The little finger of a hand exoskeleton lies 23 mm to one side of its actuator. This part carries the drive across to the saddle on the first phalanx.

Datum: the lever pivot, in the actuator's plane; (forward, up, sideways to the left) in mm.

- Lever: cheeks 7.2 apart, with 2.53 running holes for a 2.5 dowel pin.
- Guide link at (15.1, -5.5, 0): 4 thick, gripping its own 2.5 pin. It swings, and needs 4 behind and 5.5 ahead.
- Rocker at (23.5, -12.2, 23): 4 thick, on a 3 mm pin.
- Saddle's rib: 4 thick, on 2 mm spring pins at (31.5, -11.2, 23) and (35.2, -10.7, 23).
- Keep clear of the rod's eye, radius 3.8 at (3.6, -5.5, 0), and of a pivot stack, radius 2.7 at (18.2, -1.5, 23), reaching 10.1 to either side.
- Keep the cross piece clear of the lever's cheeks, whose outline runs round radius 2.4 at (-1.1, 6.5), 4 at (3.6, -5.5) and 3.3 at (12.6, -10.7), and of the base's head, radius 4.2 at (19.6, -15.8). With their screw heads both reach 7.2 toward the finger. Above it, a link 8 wide runs back from the pivot stack toward (-2.1, 16.4, 23) and reaches 2.7 below that line; after 17 it turns across to the actuator's plane.
- Load: about 40 N at the saddle. Yearly need: 150.

The sideways step decides this part: 40 N at 23 mm puts about 0.9 N m of twist into it. It is therefore milled in one piece from 7075, with a deep cross piece between two slim arms.

The tail arm is 7 mm wide and enters the lever with 0.1 mm a side. Its 2.48 mm hole grips the dowel pin, which turns in the lever. A 4.2 mm slot takes the guide link, whose pin turns in 2.53 mm holes. The cross piece starts behind this slot and ends ahead of it, so the slot is closed at both ends and its cheeks can't spread under the twist.

The finger arm is a 7 mm fork with a 4.2 mm slot and 1.4 mm cheeks. One slot serves both rocker and rib. The rib's two pins are pressed into 2.0 mm holes, so the saddle can't turn on the beam.

The underside is hollowed to 4.2 mm radius round the rod's eye. Steps 3.1 mm from the pivot stack's axis clear it.

CAD program (CadQuery, mm):

```python
"""Little beam. The origin is the lever pivot; x runs to the front spring pin, 16.9 degrees below the brief's forward, y to the left."""

import math
import cadquery as cq

PIN = 3.0  # reamed H7
JOURNAL_PRESS = 2.48
JOURNAL_RUN = 2.53
JOURNAL_EYE = 2.4
DOWEL_PRESS = 2.0
EYE = 2.7  # radius of a link's eye
BLEND = 2.1  # inside corners that a 4 mm cutter leaves
SLOT = 4.2
BEAM_W = 7.0
SLOT_ROOM = 1.7
CRANK_LEAN, ROCKER_SLOT = 2.0, 9.3  # a beam's cross piece, and its fork behind the rocker
HUB_ROOM, CRANK_FLAT = 10.5, -4.0  # the little finger's cross piece: its step under the hub, and its flat over the base's head
LEVER_BOSS = 3.3
ROD_BOSS = 4.0
RIB_FRONT = -7.6

# The first cradle: height of the roof inside, and the dowels that hold the beam
ROOF = 8.8
DOWELS = (-11.4, RIB_FRONT)

# Pivots of the linkage, as (forward, up) from the front end of its actuator's tube
ROD = (7.5, 0)
NOSE = (16.5, -5.2)  # the lever on the base
KNUCKLE = (3.9, 5.5)  # the beam on the lever
GUIDE_HEAD = (19, 0)  # the guide link on the beam
BELLY = ((12, 0.4, 3), (27, -6.3))  # corners of the beam's tail, from the lever to its fork
BACK = ((12, 8.5, 4), (24.5, 1.5, 4), (33, -5.5))
TOP = (1.8, 21.9)  # the upper link on the lever
PIP = (48.5, -17.3)
SLOPE = 8  # of the first phalanx
KNEE = (2.8, 12)  # where the lever's neck meets its cheeks
HUB = (22.1, 4)  # the upper link's front
FOOT = (27.4, -6.7)  # the rocker on the beam
OFFSET = 23  # of the finger from its actuator
CRANK = (-7.5, 8.0)  # rear and front of the beam's cross piece there, from the guide link's pin
GUIDE_SLOT = 6.0  # how far that link's slot in the beam reaches forward


def polar(length, angle, about=(0, 0)):
    return about[0] + length * math.cos(math.radians(angle)), about[1] + length * math.sin(math.radians(angle))


def heading(a, b):
    return math.degrees(math.atan2(b[1] - a[1], b[0] - a[0]))


def seen(point, origin, angle):
    """The point in a link's own coordinates."""
    return polar(math.dist(origin, point), heading(origin, point) - angle)


def placed(point, origin, angle):
    return polar(math.hypot(*point), heading((0, 0), point) + angle, origin)


def disc(at, radius):
    return cq.Workplane("XZ").moveTo(*at).circle(radius)


def outline(plane, *corners):
    """A polygon; a corner (x, y, r) is rounded."""
    runs = []
    for k, corner in enumerate(corners):
        here = cq.Vector(*corner[:2])
        if len(corner) == 2:
            runs.append([here])
            continue
        back, on = ((cq.Vector(*c[:2]) - here).normalized() for c in (corners[k - 1], corners[(k + 1) % len(corners)]))
        half, radius = math.acos(back.dot(on)) / 2, corner[2]
        reach = radius / math.tan(half)
        runs.append([here + back * reach, here + (back + on).normalized() * (radius / math.sin(half) - radius), here + on * reach])
    last = runs[0][0]
    drawing = cq.Workplane(plane).moveTo(last.x, last.y)
    for run in runs:
        if (run[0] - last).Length > 1e-6:
            drawing = drawing.lineTo(run[0].x, run[0].y)
        if len(run) == 3:
            drawing = drawing.threePointArc((run[1].x, run[1].y), (run[2].x, run[2].y))
        last = run[-1]
    return drawing.close()


def belt(*circles):
    """The outline that a belt takes round circles ((x, y), r)."""
    here, angle = max(circles, key=lambda c: c[0][0] + c[1]), 0.0
    spans = []
    while angle < 360:
        ways = [((heading(here[0], c[0]) - math.degrees(math.acos((here[1] - c[1]) / math.dist(here[0], c[0]))) - angle + 1e-7) % 360,
                 c) for c in circles if c is not here]
        turn, after = min(ways, key=lambda way: way[0])
        spans.append([here, angle, angle + turn - 1e-7])
        here, angle = after, angle + turn - 1e-7
    spans[0][1] = spans.pop()[1] - 360
    drawing = cq.Workplane("XZ")
    for k, ((at, r), start, end) in enumerate(spans):
        first = polar(r, start, at)
        drawing = drawing.lineTo(*first) if k else drawing.moveTo(*first)
        drawing = drawing.threePointArc(polar(r, (start + end) / 2, at), polar(r, end, at))
    return drawing.close()


def horn(start, at, radius, end):
    """Corners that run anticlockwise round an eye, on the way from one point to another."""
    out, home = (heading(p, at) + side * math.degrees(math.asin(radius / math.dist(p, at))) for p, side in ((start, -1), (end, 1)))
    turn = (home + 180 - out) % 360
    return [(*polar(radius / math.cos(math.radians(turn / 4)), out - 90 + turn * share, at), radius) for share in (0.25, 0.75)]


def across(drawing, y0, y1):
    """A side view (x, z), extruded from y0 to y1."""
    return drawing.extrude(y1 - y0).translate((0, y1, 0))


def block(x0, x1, y0, y1, z0, z1):
    return cq.Workplane("XY", origin=(x0, y0, z0)).box(x1 - x0, y1 - y0, z1 - z0, centered=False)


# The two dowels between beam and first cradle
rib_dowels = [placed((x, ROOF + 4.5), PIP, SLOPE) for x in DOWELS]
beam_slope = heading(KNUCKLE, rib_dowels[1])


def own(point):
    return (*seen(point[:2], KNUCKLE, beam_slope), *point[2:])


dowels, head, foot = [own(p) for p in rib_dowels], own(GUIDE_HEAD), own(FOOT)
half, y = BEAM_W / 2, OFFSET
belly, back = [own(p) for p in BELLY], [own(p) for p in BACK]
slot_start, end = head[0] - JOURNAL_EYE - SLOT_ROOM, dowels[1][0] + 10
slots = [(slot_start, head[0] + GUIDE_SLOT, 0), (foot[0] - ROCKER_SLOT, end, y)]

# Side view: the tail and the fork, with the notches between them rounded
tail = outline("XZ", *horn(back[0][:2], (0, 0), JOURNAL_EYE, belly[0][:2]), *belly, *back[::-1])
fork = belt((foot, EYE), *((p, 2.3) for p in dowels))
notches = (cq.selectors.NearestToPointSelector((23.4, y / 2, -4.3))
           + cq.selectors.NearestToPointSelector((28.4, y / 2, -1.0)))
beam = (
    across(tail, -half, y + half)
    .union(across(fork, -half, y + half))
    .edges("|Y").edges(notches).fillet(BLEND)
    .cut(across(disc(own(ROD), ROD_BOSS + 0.2), -half - 1, y + half + 1))
)

# Plan: the cross piece between the lever and the finger
rear, front = (head[0] + x for x in CRANK)
plan = outline("XY", (-5, half), (-5, -half), (front, -half, 4), (front - CRANK_LEAN, y - half, BLEND), (end, y - half), (end, y + half),
               (rear, y + half, 3), (rear, half, BLEND))
beam = beam.intersect(plan.extrude(20, both=True))
lever = belt((own(KNEE), EYE), (own(NOSE), LEVER_BOSS + 0.2), (own(ROD), ROD_BOSS + 2))
beam = beam.cut(across(lever, half, y + half))

# room for the hub, and a way for its inner screw
beam = (
    beam
    .cut(across(disc(own(polar(0.8, 60, HUB)), EYE + 0.4), -half, y))
    .cut(across(belt((own(HUB), EYE + 0.4), (own(TOP), EYE + 0.3)), y - HUB_ROOM, y + half))
    .cut(block(head[0], end, -half, y - half, -20, CRANK_FLAT))
)

for x0, x1, middle in slots:
    beam = beam.cut(block(x0, x1, middle - SLOT / 2, middle + SLOT / 2, -20, 20).edges("|Z").fillet(2.05))

beam = (
    beam
    .cut(across(disc((0, 0), JOURNAL_PRESS / 2), -50, 50))
    .cut(across(disc(head, JOURNAL_RUN / 2), -half - 2, half + 2))
    .cut(across(disc(foot, PIN / 2), y - half - 1, y + half + 1))
)
for at in dowels:
    beam = beam.cut(across(disc(at, DOWEL_PRESS / 2), -50, 50))

result = beam
```
